This part crowns the mast of a tray-carrying robot and passes the load of both arms into it. Datum: the mast's axis and top end; x runs sideways.

- Below: a square steel tube, 40 × 40 × 4 mm.
- Above: a steel neck tube, 30 mm outside and 24 mm inside, on the same axis. A lead runs from mast to neck. The neck ends in a 70 mm flange.
- Arm plates, 8 mm thick, lie on top on both sides. Each has four M6 × 20 screws at x = 50 and 73 mm, y = ±12 mm, and two 6 × 20 mm dowels at x = 52 and 73 mm, y = 0.
- Load: 100 N on the tray, 258 mm ahead of the axis. One arm, 168 mm out, may take all of it.
- Room inside the body: 168 × 66 mm.
- The arms must come off and return to the same place.
- 150 a year.

One flat plate can join mast, neck and arms. I cut it by laser from S235, which welds readily to both tubes, at 164 × 60 mm with 10 mm corners.

The screws settle the thickness. A 20 mm screw through an 8 mm arm plate leaves 12 mm, which is twice the diameter of an M6 thread, and a 20 mm dowel fills both plates exactly. So the beam is 12 mm thick.

With the whole load on one arm, the twist is 100 N × 0.258 m = 26 N m, about 10 MPa in this section. Bending at the mast's face is 100 N × 0.148 m = 15 N m, another 10 MPa. Both are low, which keeps the tray steady.

A 24 mm hole in the middle continues the neck's bore for the lead. Welding pulls the plate, so the threads and dowel holes are finished afterwards. They lie outside the 70 mm flange, so the tools reach them from above.

CAD program (build123d, mm):

```python
"""Shoulder beam."""

from build123d import *

SIDES = (1, -1)  # the robot's left, then its right
BEAM = (164, 60, 12)
NECK_D = 30
NECK_WALL = 3
SHOULDER_SCREW_X = (50, 73)
SHOULDER_SCREW_Y = 12
DOWEL, DOWEL_X = (6, 20), (52, 73)


def both(*points):
    """The points on the robot's left, then their mirror images on its right."""
    return [(s * p[0], *p[1:]) for s in SIDES for p in points]


def circles(d, spots):
    with Locations(*spots):
        Circle(d / 2, mode=Mode.SUBTRACT)


SHOULDER_SPOTS = [(x, s * SHOULDER_SCREW_Y) for x in SHOULDER_SCREW_X for s in SIDES]
DOWEL_SPOTS = [(x, 0) for x in DOWEL_X]

with BuildPart() as beam:
    with BuildSketch():
        RectangleRounded(*BEAM[:2], 10)
        circles(6, both(*SHOULDER_SPOTS))
        circles(DOWEL[0], both(*DOWEL_SPOTS))
        circles(NECK_D - 2 * NECK_WALL, [(0, 0)])
    extrude(amount=BEAM[2])

result = beam.part
```
